Three suction heads, each 355 mm long and 120 mm wide, hang side by side at 218 mm pitch under a robot, and this frame joins them to a central post. Each head's flat top has two lengthwise slots for M5 nuts, 35 mm to either side of its centre line; its air fittings stand 169 mm from the middle and must stay free. The post ends in a 24.04 mm square, 4.5 mm long, with four M5 threads on a 14 mm square, directly above the middle head. A head with its carton weighs about 6 kg, and the post twists the frame with up to 113 N m. The frame's mass comes off the payload. 300 a year.

The frame is one 8 mm plate of 6061-T6, 530 x 112 mm, laser-cut. At 112 mm wide it stays far from the air fittings. Two windows of 200 x 68 mm leave a pair of 22 mm rails on each side and save about 0.6 kg of payload.

The rails' roots are the weak place. An outer head of 6 kg, 178 mm away, bends them with 10.5 N m, which gives 22 MPa at rest. That leaves ample room for quick moves.

Each head gets four M5 screws, 90 mm apart along its slots, so the holes fall on the rails' centre lines. The post's square end presses into a milled pocket 24 mm wide and 4 mm deep, which takes the twist; its corners are drilled out for the cutter. The four screws that hold the post come from below and are countersunk, because the middle head's top lies flat against the plate there.

The model, in CadQuery:

```python
"""Cross frame."""

import cadquery as cq

CLEAR = {2.5: 2.9, 3: 3.4, 4: 4.5, 5: 5.5, 6: 6.6, 8: 9, 10: 11}
SUNK_HEAD = 2.24  # ISO 10642, times the thread
SUNK_BY = 0.5
STEM_M = 5
STEM_PITCH = 14
TENON = 24
MORTISE_L = 4
MORTISE_RELIEF = 4
FRAME_L, FRAME_W, FRAME_T, FRAME_CORNER, FRAME_WINDOW_W, FRAME_WINDOW = 530, 112, 8, 10, 68, (40, 240)
HEADS = 3
HEAD_PITCH = 218
SLOT_Y = 35
SLOT_SCREW_X = 45
SLOT_M = 5


def countersink(body, m):
    """Clearance holes for ISO 10642 heads, which lie SUNK_BY under the face."""
    return body.cskHole(CLEAR[m], SUNK_HEAD * m + 2 * SUNK_BY, 90)


def cut_mortise(body):
    """The stem's end is screwed against its floor; the corners are drilled out."""
    return (
        body.faces(">Z")
        .workplane(origin=(0, 0, 0))
        .rect(TENON, TENON)
        .cutBlind(-MORTISE_L)
        .faces(">Z")
        .workplane(origin=(0, 0, 0))
        .rarray(TENON, TENON, 2, 2)
        .circle(MORTISE_RELIEF / 2)
        .cutBlind(-MORTISE_L)
    )


def heads():
    return [(i - (HEADS - 1) / 2) * HEAD_PITCH for i in range(HEADS)]


def slot_screws():
    return [(x, y) for x in (-SLOT_SCREW_X, SLOT_SCREW_X) for y in (-SLOT_Y, SLOT_Y)]


def frame_blank():
    windows = (
        cq.Workplane("XY")
        .pushPoints([(0, -sum(FRAME_WINDOW) / 2), (0, sum(FRAME_WINDOW) / 2)])
        .box(FRAME_WINDOW_W, FRAME_WINDOW[1] - FRAME_WINDOW[0], FRAME_T, centered=(True, True, False))
        .edges("|Z")
        .fillet(FRAME_CORNER)
    )
    return (
        cq.Workplane("XY")
        .box(FRAME_W, FRAME_L, FRAME_T, centered=(True, True, False))
        .edges("|Z")
        .fillet(FRAME_CORNER)
        .cut(windows)
    )


def make_cross_frame():
    frame = (
        frame_blank()
        .faces(">Z")
        .workplane(origin=(0, 0, 0))
        .pushPoints([(x, head + y) for head in heads() for x, y in slot_screws()])
        .hole(CLEAR[SLOT_M])
    )
    stem_screws = frame.faces("<Z").workplane(origin=(0, 0, 0)).rarray(STEM_PITCH, STEM_PITCH, 2, 2)
    frame = countersink(stem_screws, STEM_M)
    return cut_mortise(frame)


result = make_cross_frame()
```
